Closing the underside of a wafer pod's door, this piece lies flat on the load port's door, which measures 261.86 × 271.42 mm. From the port's face and the door's centre: the housing above ends at 2.5 mm and has 13 bosses with 2.6 mm holes, ending at 4.8 mm, at (0, 0), (±80, ±50), (±110, ±116) and (±45, ±116) mm. Two drive pins, 3.175 mm thick, sweep 86° on a 26.72 mm circle, starting at 16°. Three sleeves of the housing, 11.2 mm across, come down to 0.3 mm at (±91.69, 116.59) and (0, −115.19) mm. A hub presses down on the middle with 11 N. Two latch arms, whose flat webs lie at 6.5 mm between edge ribs 16 mm apart, need support at x = ±65, y = ±125 mm. Charge must drain to the port. 10,000 a year.

The plate must lie flat and conduct, so it is a 2.5 mm moulding in carbon-filled PC, 261.4 × 270.8 mm at its widest.

Thirteen cups rise to 4.8 mm to meet the bosses. Each has a recess 7 mm wide and 2.8 mm deep, so a 2.4 mm screw head stays clear of the port, with 2 mm of plastic under it. The centre cup ties the plate down right where the hub presses.

Two curved slots, 4.8 mm wide, give the drive pins 0.8 mm a side over their whole swing. Holes of 12 mm clear the three sleeves. Four short rails, 14 mm long, fit between the arms' edge ribs and stop 0.1 mm under the webs, so the arms stay nearly level while they slide. Cups and rails all stand on the top face, so the tool needs no slide.

The model, in CadQuery:

```python
"""Door plate."""

from math import cos, radians, sin, tan
import cadquery as cq

DRAFT, RIB_DRAFT = 1, 0.5


def pair(x, y):
    return [(x, y), (-x, y)]


def four(x, y):
    return pair(x, y) + pair(x, -y)


LONGER = 9.4
DOOR, DOOR_R = 130.7, 13.5  # within the port door, 261.86 x 271.42
DRIVE_CIRCLE, DRIVE_HOLE, DRIVE_START, SWING = 26.72, 3.4, 16, 86  # drive pins of 3.175
REGISTERS = [*pair(91.69, 116.59), (0, -115.19)]  # registration pins of 6.35 x 16.26
REGISTER_D = 11.5
FRONT_RIBS = (0, 65, 108)
LATCH_X, TIP_PITCH = FRONT_RIBS[1], 15
SILL = 6
LEDGE_Z = 15.5
DOOR_WALL = 2.5
DOOR_RIB = 1.5
RIBS_X, RIBS_Y = (80, 110), (50, 116)
DOOR_SCREWS = [(0, 0), *four(RIBS_X[0], RIBS_Y[0]), *four(RIBS_X[1], RIBS_Y[1]), *four(45, RIBS_Y[1])]
CUP_D, CUP_WALL, CUP_DEPTH, CUP_TOP = 7, 2, 2.8, 4.8
ARM_RIB = 2
TIP_W = 5
TIP_ROOT = 134.5
FORK_W = TIP_PITCH + TIP_W
ROCK = 3
ROCKER_R = 6
FULCRUM = (0, 125, LEDGE_Z - DOOR_WALL - ROCKER_R - 0.05)  # the rockers bear under the ledge
ARM_Z = SILL + (TIP_ROOT - FULCRUM[1]) * tan(radians(ROCK))  # underside of the level arm's web
SMALL_CLEAR = 3.6


def level(z):
    return cq.Workplane("XY", origin=(0, 0, z))


def pegs(points, d, wide, narrow, angle=DRAFT):
    """Round pegs at the points, drawn in by the draft from height wide toward height narrow."""
    return level(wide).pushPoints(points).circle(d / 2).extrude(narrow - wide, taper=angle)


def arc_slot(radius, width, start, swing, height):
    """A round-ended slot along an arc about the origin."""
    end, middle = start + swing, start + swing / 2

    def at(r, angle, along=0):
        a = radians(angle)
        return (r * cos(a) - along * sin(a), r * sin(a) + along * cos(a))

    inner, outer = radius - width / 2, radius + width / 2
    return (
        cq.Workplane("XY")
        .moveTo(*at(inner, start))
        .threePointArc(at(inner, middle), at(inner, end))
        .threePointArc(at(radius, end, width / 2), at(outer, end))
        .threePointArc(at(outer, middle), at(outer, start))
        .threePointArc(at(radius, start, -width / 2), at(inner, start))
        .close()
        .extrude(height)
    )


outline = cq.Sketch().rect(2 * DOOR, 2 * DOOR + LONGER).vertices().fillet(DOOR_R)
plate = level(DOOR_WALL).placeSketch(outline).extrude(-DOOR_WALL, taper=DRAFT)

# rails under the arms' rockers
rails = (
    level(DOOR_WALL)
    .pushPoints(four(LATCH_X, FULCRUM[1]))
    .rect(FORK_W - 3 * ARM_RIB, DOOR_RIB)
    .extrude(ARM_Z - 0.1 - DOOR_WALL, taper=RIB_DRAFT)
)
plate = plate.union(rails)

plate = (
    plate.union(pegs(DOOR_SCREWS, CUP_D + 2 * CUP_WALL, DOOR_WALL, CUP_TOP))
    .cut(pegs(DOOR_SCREWS, CUP_D, 0, CUP_DEPTH))
    .cut(pegs(DOOR_SCREWS, SMALL_CLEAR, CUP_DEPTH, CUP_TOP))
    .cut(pegs(REGISTERS, REGISTER_D + 0.5, 0, DOOR_WALL))
)

for start in (DRIVE_START, DRIVE_START + 180):
    plate = plate.cut(arc_slot(DRIVE_CIRCLE / 2, DRIVE_HOLE + 1.4, start, SWING, DOOR_WALL))

result = plate
```
